A servo drive of 3.2 kg hangs in a control cabinet on this plate, which also cools its braking resistor. Seen from the front, positions are (left, up) from the lower right corner of the drive's case, which is 70 mm wide and 250 high.

- Cabinet: a flat metal wall and two M5 screws with heads up to 9.5 mm across. Both must be reached by a straight driver from the front, with the drive complete. The drive should hang by itself while the second screw goes in.
- Drive: four M5 spacers, 12 mm long, at (26, 15), (58, 15), (26, 235) and (58, 235). Their screws enter from the cabinet side, and nothing may stand proud there.
- Resistor: 60 W, on the front of the plate at (42, 150), with M4 screws 122 apart, one above the other. Its heat goes to the cabinet wall.
- Overall at most 100 wide and 300 high.
- 3,000 a year.

The plate has to carry heat and threads more than weight: 3.2 kg is only 31 N. I choose 5052-H32 aluminium, 4.76 mm thick, laser-cut and left flat so that its whole back lies on the cabinet wall.

Both cabinet screws lie outside the case's outline. At the top a tongue has a keyhole: the head passes an 11 mm hole, and the drive drops until the screw sits in the 5.5 mm slot, 10 mm above the case. At the lower left an ear has a 5.5 mm hole 9 mm beside the case. A driver reaches both from the front.

The spacers' M5 screws are countersunk from behind. Their heads are 3.1 mm deep, so they end flush within the plate. The resistor's M4 threads are tapped straight into it and get nearly seven turns. Over tongue and ear, the drive and plate measure 87 × 268 mm.

The model, in CadQuery:

```python
"""Mounting plate, seen from the front. The origin is the case's lower right corner: x runs to the right, so places to the left are negative, and y runs up; keyhole_z holds heights along y. z = 0 lies on the cabinet wall."""

import math
import cadquery as cq

drive_h = 250
skin_t = 1.21
chassis_top = drive_h - skin_t
plate_x = -42
plate_w = 56
plate_t = 4.76
wall_holes = [(plate_x + x, z) for x in (-16, 16) for z in (15, 235)]
mount_hole, keyhole_d, keyhole_z, side_hole_at, ear_w = 5.5, 11, (250, 260), (-79, 12), 20  # for two M5 screws, driven from the front
resistor_at = (plate_x, 150)
resistor_holes = 122
resistor_screws = [(resistor_at[0], resistor_at[1] + s * resistor_holes / 2) for s in (-1, 1)]


def outline(points, thickness):
    """A polygonal plate; the third number rounds that corner."""
    body = cq.Workplane("XY").polyline([p[:2] for p in points]).close().extrude(thickness)
    for radius in sorted({p[2] for p in points}):
        corners = [p[:2] for p in points if p[2] == radius]
        body = (
            body.edges("|Z")
            .filter(lambda e: any(math.dist(e.Center().toTuple()[:2], c) < 0.01 for c in corners))
            .fillet(radius)
        )
    return body


sunk_head = 11.2  # ISO 10642 M5


def plate_outline():
    """As (x, y), with the keyhole and the ear's hole."""
    left, right, ear_x, ear_top = plate_x - plate_w / 2, plate_x + plate_w / 2, side_hole_at[0] - 1.5 * mount_hole, keyhole_z[1] + 1.5 * mount_hole
    foot = side_hole_at[1] - ear_w / 2
    body = outline([(ear_x, foot, 4), (right, foot, 4), (right, chassis_top, 4), (plate_x + ear_w / 2 + 3, chassis_top, 3), (plate_x + ear_w / 2, ear_top, 4), (plate_x - ear_w / 2, ear_top, 4),
                    (plate_x - ear_w / 2 - 3, chassis_top, 3), (left, chassis_top, 4), (left, foot + ear_w, 3), (ear_x, foot + ear_w, 4)], plate_t)
    return (
        body.faces(">Z").workplane(origin=(0, 0, 0))
        .pushPoints([(plate_x, keyhole_z[0])]).circle(keyhole_d / 2).cutThruAll()
        .pushPoints([(plate_x, sum(keyhole_z) / 2)])
        .slot2D(keyhole_z[1] - keyhole_z[0] + mount_hole, mount_hole, 90).cutThruAll()
        .pushPoints([side_hole_at]).hole(mount_hole)
    )


result = (
    plate_outline()
    .pushPoints(resistor_screws).hole(2 * 2)
    # countersunk from the wall side; on YX the local axes are (y, x)
    .copyWorkplane(cq.Workplane("YX"))
    .pushPoints([(z, x) for x, z in wall_holes])
    .cskHole(mount_hole, sunk_head, 90)
)
```
